A car window's lift arm needs a spring that carries part of the glass. Lowering the glass must wind it, and lifting gets the work back.

Take the pivot axis as origin, seen from the front, with the arm 42 degrees below level and the X axis dipping 2 degrees to the right. The inner end fits a slot 2.15 mm wide across the 16 mm pivot, with 15.1 mm of clear height, lying at 20.7 degrees to the X axis. The outer end catches a fixed horn of sheet metal, rounded to 1.9 mm radius, centred at X -25.5, Y -31.5 mm. Its lower flank runs into a hollow of 8 mm radius, centred at X -25, Y -47 mm.

From there the pivot turns 8.9 degrees further anticlockwise as the glass goes fully down, and 81.5 degrees clockwise as it shuts. We want about 5 N m with the arm level, and between 2 and 10 N m everywhere, so that neither end ever comes loose. It works in a damp door at -30 to 80 °C.

The slot suggests the strip: 2 mm thick and 15 mm wide, of spring steel. About 530 mm of it, in roughly five turns, gives 206,000 x 10 / 530 = 3900 N mm per radian.

Winding it 35 degrees with the glass shut leaves 2.4 N m there. That grows to 5.1 N m with the arm level and 8.5 N m at the bottom, so it always pulls upward and stays hooked. Spread evenly, that bends the strip to 8500 x 6 / (15 x 2²) = 850 MPa, and the tight bend out of the slot raises this some 1.3 times, to 1100 MPa. But the hook is no clamp: the horn pulls with about 8500 / 40.5 = 210 N, and on the far side the outer turn lies 20 mm beyond the pivot axis. There the moment reaches up to 210 x 60.5 = 12,700 N mm and the stress 1270 MPa. The strip must therefore be hardened and tempered to a tensile strength of at least 1700 MPa, of which this is 75%.

The strip runs straight through the slot, turns out of it on a 3 mm centreline radius and spirals clockwise outward, so that lowering tightens it. In place, the turns lie 2.4 to 3.2 mm apart on their centrelines, which leaves gaps of 0.4 to 1.2 mm between them even when nearly fully wound. The outer end bends round the horn with a 2 mm inside radius and an 11 mm leg.

It is coiled soft, since the tight bends would crack hard strip. Then it is hardened, tempered, phosphated and oiled, and wound tight once to preset it.

In place with the arm 42 degrees below level, the strip is already wound 35 + 81.5 = 116.5 degrees. Coiled to that shape, it would give no torque there and come off the horn as the glass rises. So it is coiled more open, and the program draws it free, as it must be after presetting. The hook is drawn where the horn holds it, and the turns are opened evenly along their length. That leaves the inner end 116.5 degrees clockwise of the slot and 3 mm to the left of the pivot axis, until fitting centres and winds it.

The part in FreeCAD (millimetres):

```python
"""Spiral spring, drawn free, as it is after presetting."""

from math import acos, asin, atan2, cos, degrees, dist, radians, sin
import FreeCAD as App
import Part
from FreeCAD import Vector

HORN, HORN_ROOT = (-25.5, -31.5, 1.9), (-25, -47, -8)  # the spring hooks on here
SPRING_T, HOOK_R, HOOK_LEG, LAST_R, PIVOT_D = 2, 3, 11, 26, 16
COILS = [x for turn in range(5) for x in (-11.5 - 3.2 * turn, 9.5 + 2.4 * turn)]  # where the wound strip crosses X
SPRING_W = 15
WIND = 35 + 81.5  # degrees from the free shape to the one in place, with the arm 42 degrees below level; 0 draws it in place
SLOT_ANGLE = degrees(asin(HOOK_R / (-COILS[0] - HOOK_R)))


def polar(r, angle):
    return Vector(r * cos(angle), r * sin(angle), 0)


def tangent(a, b):
    """The ends of a belt's straight run from circle a to circle b."""
    normal = atan2(b[1] - a[1], b[0] - a[0]) - acos((a[2] - b[2]) / dist(a[:2], b[:2]))
    return [Vector(x, y, 0) + polar(r, normal) for x, y, r in (a, b)]


hook = (*HORN[:2], HOOK_R)
tail = tangent((COILS[-1] - LAST_R, 0, -LAST_R), hook)


def free_ends():
    """Where the free strip's arcs and its straight inner end stop, from the horn inward."""
    point, run = tail[0], tail[0] - tail[1]
    heading = degrees(atan2(run.y, run.x))
    halves = [(abs(b - a) / 2, 180) for a, b in zip(COILS, COILS[1:])]
    wound = [(LAST_R, 90 - heading), *reversed(halves), (HOOK_R, 90 + SLOT_ANGLE)]  # radius and angle of each arc in place
    unbend = WIND / sum(r * turn for r, turn in wound)
    ends = []
    for r, turn in wound:  # each arc keeps its length as it opens
        opening = 1 - r * unbend
        r, turn = r / opening, turn * opening
        point = point + polar(2 * r * sin(radians(turn / 2)), radians(heading + turn / 2))
        heading += turn
        ends.append(point)
    straight = PIVOT_D / 2 - 1 - (COILS[0] + HOOK_R) * cos(radians(SLOT_ANGLE))
    return [*ends, point + polar(straight, radians(heading))]


start, inner_end, *coils = reversed(free_ends())


def tangent_arc(edge, end):
    """An arc that runs on smoothly from the end of an edge to a point."""
    begin = edge.valueAt(edge.LastParameter)
    chord = end - begin
    # the arc's middle lies halfway in angle between the tangent and the chord
    bisector = edge.tangentAt(edge.LastParameter) + chord * (1 / chord.Length)
    middle = begin + bisector * (chord.Length / bisector.Length**2)
    return Part.Arc(begin, middle, end).toShape()


def spring_path():
    """The free strip's centre line: from the end for the pivot's slot, clockwise outward, and round the base's horn."""
    leg = tangent(hook, (*HORN_ROOT[:2], HORN_ROOT[2] + SPRING_T / 2))

    leg_end = leg[0] + (leg[1] - leg[0]).normalize() * HOOK_LEG

    edges = [Part.LineSegment(start, inner_end).toShape()]
    for point in [*coils, tail[0]]:
        edges.append(tangent_arc(edges[-1], point))
    edges.append(Part.LineSegment(tail[0], tail[1]).toShape())
    edges.append(tangent_arc(edges[-1], leg[0]))
    edges.append(Part.LineSegment(leg[0], leg_end).toShape())
    return Part.Wire(edges)


up = Vector(0, 0, SPRING_W / 2)
side = (inner_end - start).cross(Vector(0, 0, 1)).normalize() * (SPRING_T / 2)
section = Part.makePolygon([
    start - up - side,
    start + up - side,
    start + up + side,
    start - up + side,
    start - up - side,
])

result = spring_path().makePipeShell([section], True, False, 1).removeSplitter()
Part.show(result)
```
